Each ear of a robot's head needs a base that does three jobs: tie the head's front and rear halves together, carry a loudspeaker, and receive a snap-on cap. Two per robot, 120 a year.

The halves form a flat 122 mm across with a 76 mm opening. Four bosses for 2.9 mm tapping screws lie on its 90 mm circle, two on each half. Measure outward from this flat.

The speaker has a 50 mm flange and a 44.4 mm body that goes into the head. The cap has a round spigot of 103.2 mm that reaches in to 8 mm, and its rim rests at 11. Its four fingers are 10 mm wide, with outer faces 33.8 mm from the centre and hooks that stand 1 mm farther out. The hooks catch level with the flat.

Indoors; the only load is pulling the cap off.

A shallow dish covers all three jobs. It is sintered in PA12, because the finger slots and the painted outer rim then need no tool.

The floor is 3 mm thick and lies on the head's flat. Four 3.4 mm holes on the 90 mm circle take the screws, two into each half, so the ring itself bridges the seam. A 45 mm hole passes the speaker's body, and its flange is bonded to the floor round it, which makes the floor the baffle.

Four slots, 4 x 10.8 mm, reach out to 34 mm from the centre. The fingers slip through, and their hooks catch under the floor, inside the head's opening. The rim is 121 mm across at the head and tapers to 113 at its 11 mm height, with a rounded edge. Its 104 mm bore centres the cap's spigot with 0.4 mm all round.

The model, in CadQuery:

```python
"""Ear ring. It ties face and back together and is the speaker's baffle."""

import math
import cadquery as cq

SEAM = 0.4
EAR_D = 121
EAR_RING_H = 11
EAR_BORE = 104
EAR_SCREW_R = 45
EAR_FLOOR = 3
FINGER_R = 34
FINGER_W = 10
SPEAKER_HOLE = 45
CLEAR = {3: 3.4, 4: 4.5, 5: 5.5, 6: 6.6, 8: 9}


def grid(across, along, x=0, y=0):
    return [(x + s * across / 2, y + k * along / 2) for k in (1, -1) for s in (1, -1)]


def bolt_circle(pcd, x=0, y=0):
    """Four places on a circle, on its diagonals."""
    return grid(pcd / math.sqrt(2), pcd / math.sqrt(2), x, y)


ear = (
    cq.Workplane("XZ")
    .polyline([(0, 0), (EAR_D / 2, 0), (EAR_D / 2 - 4, EAR_RING_H), (0, EAR_RING_H)])
    .close()
    .revolve(360, (0, 0, 0), (0, 1, 0))
    .faces(">Z")
    .edges()
    .fillet(1.5)
)
bore = cq.Workplane("XY").workplane(offset=EAR_FLOOR).circle(EAR_BORE / 2).extrude(EAR_RING_H)
fingers = (
    cq.Workplane("XY")
    .polarArray(FINGER_R - 2, 0, 360, 4)
    .rect(4, FINGER_W + 2 * SEAM)
    .extrude(EAR_FLOOR)
)
speaker = cq.Workplane("XY").circle(SPEAKER_HOLE / 2).extrude(EAR_FLOOR)
screws = (
    cq.Workplane("XY")
    .pushPoints(bolt_circle(2 * EAR_SCREW_R))
    .circle(CLEAR[3] / 2)
    .extrude(EAR_FLOOR)
)

result = ear.cut(bore).cut(fingers).cut(speaker).cut(screws)
```
